This part closes the top of a gear case. In the case a rack turns a pinion, and the whole case rides up and down with the pinion's shaft.

Datum: pinion axis on the case's top face.
- Case outline: x -110 to 88, y -56 to 72, corners 6 mm.
- The pinion's upper journal, 64 mm, runs in a flanged bush, 70 mm outside and 12 long, which this part holds. Side load about 500 N; the 4 kg case also hangs on that flange.
- A fixed 25 mm guide rod passes at (-86, -26) without touching.
- M6 threads in the case, 12 deep, at (-98, 20), (-45, -45), (76, -44) and (66, 18).
- At the top of the stroke, fixed rod ends stop 16 mm above the case's top face.
- Grease inside, dry air outside. 100 a year.

Headroom settles this one. With 16 mm between case and rod ends, a 12 mm plate leaves 4 mm, provided no screw head stands up. So the four M6 heads are sunk in 6 mm counterbores, with 6 mm of plate beneath them.

Twelve millimetres is also the bush's length, so it is held over its whole width. The 500 N then spread over 64 x 12 mm, only 0.65 MPa. The bush goes in from below; its flange lies between lid and gear and passes the case's weight on to the pinion.

The material is 6061, milled from plate to the same outline as the case. The 70 mm bore has a small lead-in for pressing.

Round the guide rod the hole is 28 mm, which leaves 1.5 mm all round. The rod should be guided in one place only, and that is not here. Removing the four screws frees lid and bush together and opens the gears for service. Those screws also carry the case, so prop it from below first: without them its 4 kg drop off the pinion.

The part in build123d (millimetres):

```python
"""Swing lid."""

from functools import cache
from build123d import *

UP = (0, 0, 1)
DOWN = (0, 0, -1)
RIGHT = (1, 0, 0)
BACK = (0, 1, 0)
PITCH = {3: 0.5, 4: 0.7, 5: 0.8, 6: 1, 8: 1.25, 10: 1.5, 12: 1.75}
CLEARANCE = {3: 3.4, 4: 4.5, 5: 5.5, 6: 6.6, 8: 9, 10: 11, 12: 13.5}
COUNTERBORE = {4: 8, 5: 10, 6: 11, 8: 15, 10: 18, 12: 20}
LEAD_IN = 0.5
GUIDE_AT = (-86, -26)
GUIDE_D = 25
JOURNAL_D = 64
CASE_H = 48
LID_T = 12
CASE_XS = (-110, 88)
CASE_YS = (-56, 72)
LID_SCREWS = [(x, y, CASE_H + LID_T) for x, y in ((-98, 20), (-45, -45), (76, -44), (66, 18))]


def section(points, edge=LEAD_IN):
    """Half section of a turned piece from (radius, z) corners. Square outer corners get a lead-in chamfer; a third value sets its size."""
    turn = sum(a[0] * b[1] - b[0] * a[1] for a, b in zip(points, [*points[1:], points[0]]))
    corners = []
    for before, corner, after in zip([points[-1], *points], points, [*points[1:], points[0]]):
        here, size = Vector(corner[:2]), corner[2] if len(corner) > 2 else edge
        back, on = Vector(before[:2]) - here, Vector(after[:2]) - here
        if size and here.X and abs(back.dot(on)) < 1e-6 and on.cross(back).Z * turn > 0 and min(back.length, on.length) > size + 0.35:
            corners += [here + back.normalized() * size, here + on.normalized() * size]
        else:
            corners.append(here)
    return Plane.XZ * Face(Wire.make_polygon(corners))


def outline(points, plane=Plane.XY):
    """A flat outline from (x, y) or (x, y, corner radius)."""
    with BuildSketch() as sketch:
        with BuildLine():
            Polyline(*[p[:2] for p in points], close=True)
        make_face()
        for x, y, radius in (p for p in points if len(p) > 2):
            fillet(sketch.vertices().sort_by_distance((x, y, 0))[0], radius)
    face = sketch.face()
    return plane * (face if face.normal_at().Z > 0 else -face)


def block(xs, ys, zs, radius=0, mode=Mode.ADD):
    """A box between limits, its upright edges rounded."""
    extrude(outline([(x, y, radius)[: 3 if radius else 2] for x, y in ((xs[0], ys[0]), (xs[1], ys[0]), (xs[1], ys[1]), (xs[0], ys[1]))], Plane.XY.offset(zs[0])), zs[1] - zs[0], mode=mode)


def facing(point, way):
    """A place at the point whose -z runs along the way."""
    return Plane(origin=point, x_dir=BACK if abs(way[0]) > 0.9 else RIGHT, z_dir=-Vector(way)).location


def drill(points, way, steps):
    """Holes from the points along the way; steps are (diameter, depth) corners of the hole's wall."""
    cutter = Solid.revolve(section([(0, 0), *[(d / 2, -depth) for d, depth in steps], (0, -steps[-1][1])], 0), 360, Axis.Z)
    add([facing(p, way) * cutter for p in points], mode=Mode.SUBTRACT)


class Hole(list):
    """The corners of a hole's wall, with its thread (size, pitch) or its H7 fit."""

    def __init__(self, wall, thread=None, fit=False):
        super().__init__(wall)
        self.thread, self.fit = thread, fit


def plain(d, depth):
    return Hole([(d, 0), (d, depth)])


def bored(d, depth, beyond=()):
    return Hole([(d + 2 * LEAD_IN, 0), (d, LEAD_IN), (d, depth), *beyond], fit=True)


def counterbored(size, seat, depth):
    return Hole([*plain(COUNTERBORE[size], seat), (CLEARANCE[size], seat), (CLEARANCE[size], depth)])


def at_z(points, z):
    return [(p[0], p[1], z) for p in points]


@cache
def make_swing_lid():
    with BuildPart() as p:
        block(CASE_XS, CASE_YS, (0, LID_T), 6)
        drill([(0, 0, 0)], UP, bored(JOURNAL_D + 6, LID_T))
        drill([(*GUIDE_AT, 0)], UP, plain(GUIDE_D + 3, LID_T))
        drill(at_z(LID_SCREWS, LID_T), DOWN, counterbored(6, 6, LID_T))
    return p.part


def thread(male, d, z_from, z_to, at=((0, 0),), pitch=None):
    return [{"male": male, "d": d, "pitch": pitch or PITCH[d], "from": [p[0], p[1], z_from], "to": [p[0], p[1], z_to]} for p in at]


result = make_swing_lid()
```
